- Takes a motor's worm drive and passes it on to a slower gear in a robot vacuum's gearbox.
- Datum: the wheel's own upright axis, z from the floor, mm.
- Worm: acetal, single start, module 0.5, pitch diameter 5, axis 7.5 away at z 43.4, 7,000 rpm.
- Driven gear: acetal, 36 teeth, module 0.5, profile shift −0.3, axis 12 away, z 37.5 to 41.0.
- Shaft: steel, 2.0 diameter, knurled from z 38.5 to 44.4, with a 3.0 shoulder facing down at z 45.4.
- Bearing face below at z 37.3.
- Torque up to 40 mN m when the motor stalls; greased.
- 200,000 a year.

Two gears in one moulding need no joint between them. The centre distances give 20 teeth for the worm and 12 for the driven gear. Both neighbours are acetal, so I use PA6, because unlike plastics wear each other less.

Twelve standard teeth would be undercut. The shift needed to avoid that is 1 − 12/17 = 0.29, so the pinion has +0.3, which also suits the mating gear's −0.3. At stall its teeth carry 40/3 = 13.3 N over 3.5 mm. With a form factor of 0.3 that is about 25 MPa.

The wheel's teeth are straight, so both sets draw out of one mould half without turning. The worm's lead angle is only 5.7 degrees, and I thin these teeth by 0.14 mm to let it pass. They are 4 mm wide, centred on the worm.

The 1.98 mm bore presses onto the knurl until the top face meets the shoulder.

The model, in build123d:

```python
"""Worm wheel."""

import functools
from math import acos, cos, degrees, pi, radians, sin, tan
from build123d import *

ADD = Mode.ADD
CUT = Mode.SUBTRACT
ASIDE = Mode.PRIVATE
DRAFT = 0.6
KNURL_FIT = 0.02
LEAD_IN = 0.25  # chamfer at the mouth of a bore
ROOF = 34.5
MODULE, PRESSURE, BACKLASH = 0.5, 20.0, 0.08
WHEEL_TEETH = 20
PINION_TEETH = 12
SHIFT = 0.3
LAY_D = 2.0
MOTOR_FLAT = 15.1
MOTOR_PLAY = 0.1
BOX_SKIN = 1.3
BOX_FLOOR = ROOF + BOX_SKIN
SPLIT_Z = BOX_FLOOR + (MOTOR_FLAT + MOTOR_PLAY) / 2
GEAR_Z = BOX_FLOOR + 1.7
STEP_Z = SPLIT_Z - 2
GEAR_TOP = SPLIT_Z + 2


def lean(height, angle=DRAFT):
    """How far a drafted wall draws in over its height."""
    return height * tan(radians(angle))


def polar(r, angle, x=0.0, y=0.0):
    return x + r * cos(radians(angle)), y + r * sin(radians(angle))


def drafted(sketch, z0, z1, angle=DRAFT, mode=ADD):
    """Extrudes a sketch from z0 to z1, drawn in toward z1."""
    start = Plane((0, 0, z0), x_dir=(1, 0, 0), z_dir=(0, 0, z1 - z0))
    solids = [Solid.extrude(Pos(0, 0, z0) * face, (0, 0, z1 - z0)) for face in sketch.faces()]
    if angle:
        solids = [s.draft([f for f in s.faces() if abs(f.normal_at().Z) < 0.5], start, angle) for s in solids]
    return add(solids, mode=mode)


def boss(d, z0, z1, at=((0, 0),), angle=DRAFT, mode=ADD):
    """Round bosses of diameter d at z0, drawn in toward z1."""
    h, planes = abs(z1 - z0), [Plane((x, y, z0), x_dir=(1, 0, 0), z_dir=(0, 0, z1 - z0)) for x, y in at]
    return add([Solid.make_cone(d / 2, d / 2 - lean(h, angle), h, p) if angle else Solid.make_cylinder(d / 2, h, p) for p in planes], mode=mode)


def hole(d, z0, z1, at=((0, 0),), angle=0.0):
    return boss(d, z0, z1, at, angle, CUT)


def lead_in(d, z, way, size=LEAD_IN, at=((0, 0),)):
    """Chamfers the mouth at z of a bore that runs up (way 1) or down (-1) from it."""
    return hole(d + 2 * size, z, z + way * (size + 0.1), at, 45)


def involute(angle):
    return tan(angle) - angle


def toothed(teeth, flank, turn=0.0):
    """A wheel's outline from one flank: (radius, half angle) at the root, the foot of the curve, its middle and the tip."""
    rise, fall = ([polar(r, turn + s * degrees(h)) for r, h in flank] for s in (-1, 1))
    with BuildSketch() as sketch:
        with BuildLine(mode=ASIDE) as tooth:
            for side in (rise, fall):
                Line(side[0], side[1])
                ThreePointArc(*side[1:])
            Line(rise[3], fall[3])
            Line(fall[0], polar(flank[0][0], turn + 360 / teeth - degrees(flank[0][1])))
        make_face([edge.rotate(Axis.Z, 360 * k / teeth) for k in range(teeth) for edge in tooth.edges()])
    return sketch.sketch


def spur_outline(teeth, shift=0.0, thinner=BACKLASH, turn=0.0):
    alpha, pitch = radians(PRESSURE), MODULE * teeth / 2
    base, tip, root = pitch * cos(alpha), pitch + MODULE * (1 + shift), pitch - MODULE * (1.25 - shift)
    foot = max(base, root + 0.1)
    half = (pi / 2 + 2 * shift * tan(alpha)) / teeth - thinner / (2 * pitch) + involute(alpha)
    return toothed(teeth, [(r, half - involute(acos(base / max(r, base)))) for r in (root, foot, (foot + tip) / 2, tip)], turn)


@functools.cache
def make_worm_wheel():
    """The worm wheel with the pinion under it."""
    with BuildPart() as wheel:
        drafted(spur_outline(PINION_TEETH, SHIFT), GEAR_Z, STEP_Z, 0)
        drafted(spur_outline(WHEEL_TEETH, 0, 0.14, 180 / WHEEL_TEETH), STEP_Z, GEAR_TOP, 0)
        hole(LAY_D - KNURL_FIT, GEAR_Z, GEAR_TOP)
        lead_in(LAY_D - KNURL_FIT, GEAR_TOP, -1)
    return wheel.part


result = make_worm_wheel()
```
